Inside a grab's beam, a sealed box holds the radio gear and its batteries. This part is the box's back, roof and floor in one; separate plates close its two ends. Datum: the centre of the back.
- The box goes in through a hatch 460 wide and 370 mm high.
- A 12 mm thick steel frame fits round its open front, with its outer face 249.5 mm in front of the back.
- On the floor stand two batteries side by side, each 175 wide, 125 high, 166 mm deep and 8 kg, with 16 mm posts beside them. A panel 170 mm high sits above.
- An M16 cable gland goes through the back, 185 mm right and 20 mm up.
- Knocks, damp; the finished box must be IP67.
- 40 a year.

Every joint in a sealed box is a possible leak, so I fold three walls from one sheet and leave only the ends and the front to weld. A channel does it: 450 mm long, 360 mm high and 246.5 mm deep, in 3 mm S355 with 3 mm inside bends. That passes the hatch with 5 mm all round.

The batteries and their posts take about 400 mm of the length. The 354 mm of inside height holds 125 mm of battery and the 170 mm panel, with room left for a mat and the wiring. Both legs stop 3 mm behind the frame's outer face, so a weld can run there without standing proud of the gasket's seat.

The cable hole is 16.5 mm and is cut in the flat with the outline. Sheet of 3 mm carries 16 kg of battery and welds without burning through.

The model, in build123d:

```python
"""Box tray, drawn lying on its back: from the centre of the back's outer face, x runs right, y up and z out to the open front."""

import math
from build123d import *

BEAM_X = 290
BOX_X = 55
BOX_W = 450
BOX_H = 360
BOX_T = 3
BOX_BEND_R = 3
FRAME_T = 12
GASKET_T = 3
SQUEEZE = 0.5
CABLE_GLAND_AT = (185, 20)
GLAND_HOLE_D = 16.5


def polar(radius, degrees):
    return Vector(radius * math.cos(math.radians(degrees)), radius * math.sin(math.radians(degrees)))


def stations(start, angle, moves):
    """Points and headings along a plate's outside. A move is a length, or (degrees to the left, outside radius)."""
    path = [(Vector(start), angle)]
    for move in moves:
        p, a = path[-1]
        path.append((p + polar(move[1], a + 90) + polar(move[1], a + move[0] - 90), a + move[0]) if isinstance(move, tuple) else (p + polar(move, a), a))
    return path


def inset(station, depth):
    return station[0] + polar(depth, station[1] + 90)


def trace(path, depth=0):
    for a, b in zip(path, path[1:]):
        if a[1] == b[1]:
            Line(inset(a, depth), inset(b, depth))
        else:
            TangentArc(inset(a, depth), inset(b, depth), tangent=polar(1, a[1]))


def bent_section(path, t, plane):
    with BuildSketch(plane) as section:
        with BuildLine():
            trace(path)
            trace(path, t)
            for end in (path[0], path[-1]):
                Line(end[0], inset(end, t))
        make_face()
    return section.sketch


FRAME_Z = BEAM_X + GASKET_T - SQUEEZE - BOX_X
BOX_DEPTH = FRAME_Z + FRAME_T - BOX_T


def channel(width, legs, t, radius, length, plane):
    r = radius + t
    with BuildPart() as part:
        path = stations((-width / 2, legs[0]), -90, [legs[0] - r, (90, r), width - 2 * r, (90, r), legs[1] - r])
        extrude(bent_section(path, t, plane), amount=length / 2, both=True)
    return part.part


with BuildPart() as tray:
    add(channel(BOX_H, (BOX_DEPTH, BOX_DEPTH), BOX_T, BOX_BEND_R, BOX_W, Plane.YZ))
    with Locations(CABLE_GLAND_AT):
        Hole(GLAND_HOLE_D / 2)

result = tray.part
```
